Circuit boards up to 280 mm wide and 1.6 thick are gripped between a bar that the operator locks and this jaw, which gives way by up to 2 mm. One is needed a machine, 300 a year.

Datum: deck top at the middle of the fixed front bar's rear face; x right, y back toward the board, z up, in mm.

- Four fixed rods, 5.95 across, run back from the front bar at x ±47 and ±97, z 11. They can be machined wherever you need it.
- Two springs sit round the outer rods, 8 outside and 12 long at rest. Each presses with 5.5 N on a board.
- The board's underside lies at z 19.
- Two deck slots, x 130 to 156 on both sides, must stay open, as waste tape drops into them from the sides. Tape lanes start at x ±167.

The placing head passes close above, so stay below z 22.

The jaw has to support the board's edge, push it with 2 x 5.5 = 11 N and slide without sticking. A bar milled from 6061 does that with no tooling.

It is 19 mm thick and rests 2 mm behind the front bar, which gives the travel. Clips on the outer rods behind it stop it there. The rod holes are 6.2 mm, a play of 0.25, so four rods don't bind.

The springs need 12 mm but the gap is only 2. Pockets 8.5 across and 10 deep in the front face take the rest.

A ledge at z 19 carries the board, 16 mm deep. In front of it a lip 3 mm thick and 2 high pushes the edge; it stands only 0.4 above a 1.6 mm board.

The top is 326 mm long, wider than any board. The ends slope inward to 250 mm at the deck, so the slots stay open and waste tape passes underneath.

CAD program (OpenSCAD, mm):

```openscad
// Sprung jaw. Origin: deck top at the middle of the jaw's own front face, which at rest lies at y 2 from the brief's datum.

$fn = 96;

BAR_H = 21;
LEDGE = 2;
ROD_H = 11;
ROD_FREE = 6.2;
ROD_X = [-97, -47, 47, 97];
BAR_FOOT_X = 125;
BAR_WING_X = 163;
JAW_W = 19;
JAW_STEP = 3;
JAW_POCKET = [8.5, 10];  // diameter, depth
eps = 0.01;

// Drills from the front face towards +y.
module drill(d, xs, depth) {
    for (x = xs)
        translate([x, -eps, ROD_H])
            rotate([-90, 0, 0])
                cylinder(d = d, h = depth + eps);
}

// The ledge for the board lies behind the step.
module winged_bar(width, step) {
    difference() {
        translate([0, width, 0])
            rotate([90, 0, 0])
                linear_extrude(width)
                    polygon([
                        [BAR_FOOT_X, 0],
                        [BAR_WING_X, BAR_H - 4],
                        [BAR_WING_X, BAR_H],
                        [-BAR_WING_X, BAR_H],
                        [-BAR_WING_X, BAR_H - 4],
                        [-BAR_FOOT_X, 0]
                    ]);
        translate([-BAR_WING_X - eps, step, BAR_H - LEDGE])
            cube([2 * (BAR_WING_X + eps), width - step + eps, LEDGE + eps]);
    }
}

// The operator locks the other bar so that the opening is 1 mm narrower than the board, which pushes this jaw 1 mm toward the front bar and is then gripped with 11 N.
module sprung_jaw() {
    difference() {
        winged_bar(JAW_W, JAW_STEP);
        drill(ROD_FREE, ROD_X, JAW_W + eps);
        drill(JAW_POCKET[0], [ROD_X[0], ROD_X[3]], JAW_POCKET[1]);
    }
}

sprung_jaw();
```
